We need 200 mouth rings a year for the bowl of a wafer dryer, each set in a 295.2 mm hole in the bowl's 3 mm front wall. Taking that wall's front face as datum, the closed door rests on the ring 4 mm in front of it, and a 282 mm plug on the door swings into the mouth with an inflatable seal round it, 8 mm wide and centred 3 mm behind the datum. The seal measures 283.5 mm when slack and swells against a bore of 286 mm, on which it presses over a 5 mm band with up to 2.4 bar; a 241 mm rotor must also pass through, and the surface meets deionised water and nitrogen at 60 °C that go on to the wafers.

The 3 mm wall is too thin to face an 8 mm seal, so the mouth needs a ring of its own. I turn it from 316L hollow bar and polish it, as what touches it also reaches the wafers.

It is 13 mm long, from the door's rest 4 mm in front of the wall to 9 mm behind the wall's face. That leaves 2 mm of plain bore beyond the seal on either side. The bore is cut in the same chucking as the front face, so the seal's track is square to the door's rest.

The outside is 295 mm, which drops into the wall's hole with 0.1 mm all round for welding. The 4.5 mm wall is hardly loaded: 5 × 0.24 × 143 / (4.5 × 13) = 2.9 MPa of hoop stress. A 1 mm chamfer at the mouth takes away the sharp edge that the seal swings past, and the outer edge has 0.5 mm.

The part in FreeCAD (millimetres):

```python
"""Bowl ring. The door rests on its front face, z = 0, which lies 4 mm in front of the wall's front face; +z points out of the bowl."""

import FreeCAD as App
import Part
from FreeCAD import Vector

RING_D, MOUTH_D, RING_L = 295, 286, 13


def turned(profile, arc=360):
    """A closed profile of (diameter, z), revolved about z."""
    points = [Vector(d / 2, 0, z) for d, z in profile]
    section = Part.Face(Part.makePolygon(points + points[:1]))
    return section.revolve(Vector(0, 0, 0), Vector(0, 0, 1), arc)


mouth = turned([(MOUTH_D, -RING_L), (RING_D, -RING_L), (RING_D, -0.5), (RING_D - 1, 0), (MOUTH_D + 2, 0), (MOUTH_D, -1)])

result = mouth
Part.show(result)
```
